On each side of a roof-washing machine, one cross shaft passes the travel drive on to two wheels by chain. Design that shaft. Positions are along its axis from the midpoint between the two chains.

1. Two bearing inserts, bore 25 mm, centred at −155 and +65. The outer one ends at +84.8.
2. Two sprockets, bore 25 mm with 8 mm keyways, chain lines at −31 and +31, hubs toward the middle. Their teeth must stay in a fixed relation to each other.
3. A universal joint's hub, bore 25 mm, from −216 to −187, with an 8 mm cross pin at −201. The pin is pulled out to free the wheels. The shaft that drives the joint comes in at 30 degrees to this one.
4. Torque 65 N m, but 170 at peak if the machine's other side slips. The chains run down at 32 degrees, one forward and one rearward. If only one wheel grips, it takes at most 110 N m, which puts 3.6 kN on its chain.
5. Rain and wash water reach it. 60 are needed a year.

Every neighbour has a 25 mm bore, so a plain shaft without shoulders serves, and all of them slide on from the ends. I take bar of duplex stainless 1.4462, because it stays wet and 304 would be too weak, face and chamfer it, and grind it to 24.98 mm for the inserts. It runs from −211 to +85: 5 mm short of the joint's socket floor, and flush with the outer bearing.

One key seat, 80 mm long and 4 mm deep, is centred between the chains. A single key then drives both sprockets and keeps their teeth aligned.

The worst load from one chain is 3.6 kN at the inner sprocket: 3,600 × 124 × 96 / 220 = 195 N m. With the key seat the section modulus is about 1,250 mm³, so bending gives 156 MPa, or about 170 with the torque. 304 yields near 205, so by this load alone it would just do.

The angled joint bends the shaft too: here it adds up to 110 × tan 30° × 96 / 220 = 28 N m of level bending, which makes about 190 MPa. Peak torque is worse: the joint then bends the shaft by up to 170 × tan 30° = 98 N m at its end, of which 98 × 96 / 220 = 43 reach the inner sprocket. If the inner sprocket's wheel takes 110 N m and the other 60, the chains pull 3.6 and 1.96 kN, with levers of 124 × 96 / 220 = 54.1 mm and 124 × 34 / 220 = 19.2 mm. Level bending is (3.6 × 54.1 − 1.96 × 19.2) × cos 32° + 43 = 176 N m, and upright bending (3.6 × 54.1 + 1.96 × 19.2) × sin 32° = 123. Together they make 215 N m, or 172 MPa, and about 200 with the torque. That would leave 304 no margin. 1.4462 yields at 450 MPa, over twice the worst stress, at the same sizes.

The 8 mm cross hole leaves 6 mm of metal to the end. Peak torque there gives about 76 MPa of shear. At worst all of the joint's 98 N m bends that section too: its modulus is about 700 mm³, so that is 140 MPa, or about 190 with the shear. This too is more than 304 should bear, but well within 1.4462.

The part in CadQuery (millimetres):

```python
"""Countershaft."""

import cadquery as cq

GUTTER = 2000  # half the track
SHAFT_D, SHAFT_PLAY, AXLE_L = 25, 0.02, 170  # h7 seats for 205 inserts
KEY_W = 8
KEY_H = 7
KEY_SEAT = 4
KEY_L = 80
KEY_SEAT_W = KEY_W - 0.03  # P9: the key is tight in the shaft
STOP_D = 8
JOINT_LOW_Y = 1755
YOKE_SEAT = 29
YOKE_PIN = 44
COUNTER_FROM, COUNTER_TO = JOINT_LOW_Y + YOKE_SEAT + 5 - GUTTER, AXLE_L / 2
SEAT_R, LEAD = (SHAFT_D - SHAFT_PLAY) / 2, 1


def key_seat(length, at=0, width=KEY_SEAT_W):
    """What the end mill takes out of a shaft for a key, on its +x side."""
    plane = cq.Plane(origin=(SHAFT_D / 2 - KEY_SEAT, 0, at), xDir=(0, 0, 1), normal=(1, 0, 0))
    return cq.Workplane(plane).slot2D(length, width).extrude(KEY_H)


def radial(d, start, length, z):
    """A hole that runs from radius `start` toward the axis."""
    return cq.Workplane("YZ", origin=(start, 0, z)).circle(d / 2).extrude(-length)


# duplex stainless 1.4462; 304 would have no margin at peak torque
shaft = (
    cq.Workplane("XY", origin=(0, 0, COUNTER_FROM))
    .circle(SEAT_R)
    .extrude(COUNTER_TO - COUNTER_FROM)
    .edges("%CIRCLE")
    .chamfer(LEAD)
    .cut(key_seat(KEY_L))
    .cut(radial(STOP_D, SHAFT_D, 2 * SHAFT_D, JOINT_LOW_Y + YOKE_PIN - GUTTER))
)

result = shaft
```
